Design the lower half of a spraying drone's rotor arm, 1,800 a year, which is glued to an upper half along the arm's axis; their common outline tapers from 58 to 48 mm and ends in a round pod 114 mm across and 60 mm high. With x = 0 at the pod's middle, a metal spigot 53.8 mm in diameter is glued in from x = -429 to -381 mm, its end stopped by foam, and from below the pod is closed by an 84 mm disc that carries a 50 x 30 x 15 mm speed controller, held by three 2.9 mm thread-forming screws at radius 36 mm (0, 120 and 240 degrees) and sealed by a 2 mm gasket, 77.6 mm inside, to be squeezed to 1.4 mm. The disc has a 3 mm drain hole at x = -35, on the arm's centre line. The rotor's proof load lifts the pod with 170 N, and the arm rises outward by 6 degrees, so rain that gets in runs towards the root.

Glass-filled nylon, moulded, gives arm and pod in one thin shell at 1,800 a year. With a 2 mm wall the closed arm sees 170 × 376 / 4,760 mm³ = 13 MPa just beyond the spigot.

- A tongue 0.9 mm thick rises 2.5 mm into the upper half. It centres the halves and gives the glue a lap.
- Four ring frames, 3 mm high and 70 mm apart, keep the thin tube round. Each has a notch 6 mm wide at the bottom, down to the wall, since an unbroken frame would dam the water that runs to the root, in a pool up to 3 mm deep and 25 mm long.
- The opening is 62 mm, since the controller's diagonal is 58 mm. Round it a land 77.6 mm wide and 1.4 mm high centres the gasket and stops its squeeze.
- Three bosses take the cover's screws.
- Three 4.5 mm drains are drilled: in the pod at x = -35, through the land and over the disc's own hole; at x = -376, the arm's low point, just ahead of the foam; and in the pod again at x = -50, clear of the disc. The second lies on the tension side and raises the stress to about 40 MPa, which this nylon bears. The third is there because the pod's floor falls on to about x = -55: the first alone would leave a puddle nearly 2 mm deep, and with the third 0.3 mm stays.

The part in CadQuery (millimetres):

```python
"""Arm bottom."""

import math
import cadquery as cq


def sin(angle):
    return math.sin(math.radians(angle))


def cos(angle):
    return math.cos(math.radians(angle))


JOINT_X = 275  # the arm's root, along its axis from the middle of the aircraft
POD_X = 704  # the pod's middle, counted likewise
LAP, GLUE_LINE, SEAM_GAP = 2.5, 0.1, 0.15  # half-lap between two half shells
ARM_ROOT_R, ARM_NECK_R, ARM_BLEND, ARM_GAP = 29, 24, 60, 0.4
POD_R, POD_HALF, POD_FILLET = 57, 30, 8
ARM_WALL = 2
ARM_ROOT_X = JOINT_X - POD_X  # the arm's own origin is the middle of its pod
FRAME_XS, FRAME_H, FRAME_NOTCH_W = (-310, -240, -170, -100), 3, 6  # ring frames in the arm, notched at the bottom to let water by
SERVICE_HOLE_D = 62
COVER_BOLT_R = 36
COVER_LAND_H = 1.4
COVER_LAND_D = 77.6
SUMP_X, SUMP_D = -35, 4.5  # the pod's own drain through that land, drilled where the gate was
FLOOR_DRAIN_X = -50  # drains the low end of the pod's floor, clear of the disc
POD_BOSS_D, COVER_BOSS_H, PILOT_D, PILOT_DEPTH = 6, 9, 2.3, 11.5  # for 2.9 thread-forming screws
SHANK_L = 48
ROOT_DRAIN_X = ARM_ROOT_X + SHANK_L + 5  # drains the arm at its lowest point, ahead of the foam in the spigot's end


def ring(count, radius, start=0):
    return [(radius * cos(start + 360 * k / count), radius * sin(start + 360 * k / count)) for k in range(count)]


COVER_BOLTS = ring(3, COVER_BOLT_R)


def slab(bottom, top):
    """A block wider than the arm, between two heights."""
    return (
        cq.Workplane("XY", origin=(0, 0, bottom))
        .box(2 * POD_X, 4 * POD_R, top - bottom, centered=(True, True, False))
    )


def lower_half(outside, tongue, room):
    """A half shell with a tongue on its rim."""
    rim = outside.intersect(slab(-SEAM_GAP, LAP))
    return outside.intersect(slab(-2 * POD_R, -SEAM_GAP)).union(rim.intersect(tongue)).cut(room)


def arm_radius(x):
    """Outside radius of the arm's taper, x from the pod's middle."""
    start, end = ARM_ROOT_X + SHANK_L + 2, -30
    return ARM_ROOT_R + (ARM_NECK_R - ARM_ROOT_R) * max(x - start, 0) / (end - start)


def arm_skin(wall):
    """An arm with its pod, or the same shape so far inside it; inner ones run past the root."""
    root, kink = ARM_ROOT_X + ARM_GAP, ARM_ROOT_X + SHANK_L + 2
    if wall:
        end = [(root - wall, 0), (root - wall, ARM_ROOT_R - wall)]
    else:
        end = [(root, 0), (root, ARM_ROOT_R - ARM_WALL), (root + 0.4, ARM_ROOT_R)]
    return (
        cq.Workplane("XZ")
        .polyline(end + [(kink, ARM_ROOT_R - wall), (-30, ARM_NECK_R - wall), (-30, 0)])
        .close()
        .revolve(360, (0, 0, 0), (1, 0, 0))
        .union(cq.Workplane("XY").sphere(POD_R - wall))
        .edges()
        .filter(lambda e: -POD_R < e.Center().x < -POD_R / 2)  # the neck
        .fillet(ARM_BLEND + wall)
        .intersect(slab(wall - POD_HALF, POD_HALF - wall))
        .faces("|Z")
        .edges()
        .fillet(POD_FILLET - wall)
    )


def arm_room():
    frames = cq.Workplane("XZ")
    for x in FRAME_XS:
        r = arm_radius(x) - ARM_WALL
        frames = frames.polyline(
            [(x - 1, r + 1), (x - 0.5, r - FRAME_H), (x + 0.5, r - FRAME_H), (x + 1, r + 1)]
        ).close()
    frames = frames.revolve(360, (0, 0, 0), (1, 0, 0))
    notches = (
        cq.Workplane("XY", origin=(0, 0, -ARM_ROOT_R))
        .box(2 * POD_X, FRAME_NOTCH_W, ARM_ROOT_R, centered=(True, True, False))
    )
    room = arm_skin(ARM_WALL).cut(frames.cut(notches))
    for x, y in COVER_BOLTS:
        boss = cq.Solid.makeCone(
            POD_BOSS_D / 2,
            POD_BOSS_D / 2 + 0.3,
            16,
            cq.Vector(x, y, COVER_BOSS_H - POD_HALF),
            cq.Vector(0, 0, -1),
        )
        room = room.cut(cq.Workplane(obj=boss))
    return room


drilled = True

shell = lower_half(arm_skin(0), arm_skin(ARM_WALL / 2 + GLUE_LINE), arm_room())

land = cq.Workplane("XY", origin=(0, 0, -POD_HALF)).circle(COVER_LAND_D / 2).extrude(-COVER_LAND_H)
pilots = (
    cq.Workplane("XY", origin=(0, 0, COVER_BOSS_H - POD_HALF))
    .pushPoints(COVER_BOLTS)
    .circle(PILOT_D / 2)
    .extrude(-PILOT_DEPTH)
)
service_hole = (
    cq.Workplane("XY", origin=(0, 0, -POD_HALF))
    .circle(SERVICE_HOLE_D / 2)
    .extrude(1.5 * ARM_WALL, both=True)
)
shell = shell.union(land).cut(pilots).cut(service_hole)

if drilled:
    for x, z in (
        (SUMP_X, -POD_HALF),
        (FLOOR_DRAIN_X, -POD_HALF),
        (ROOT_DRAIN_X, -arm_radius(ROOT_DRAIN_X)),
    ):
        drain = cq.Workplane("XY", origin=(x, 0, z)).circle(SUMP_D / 2).extrude(1.5 * ARM_WALL, both=True)
        shell = shell.cut(drain)

result = shell
```
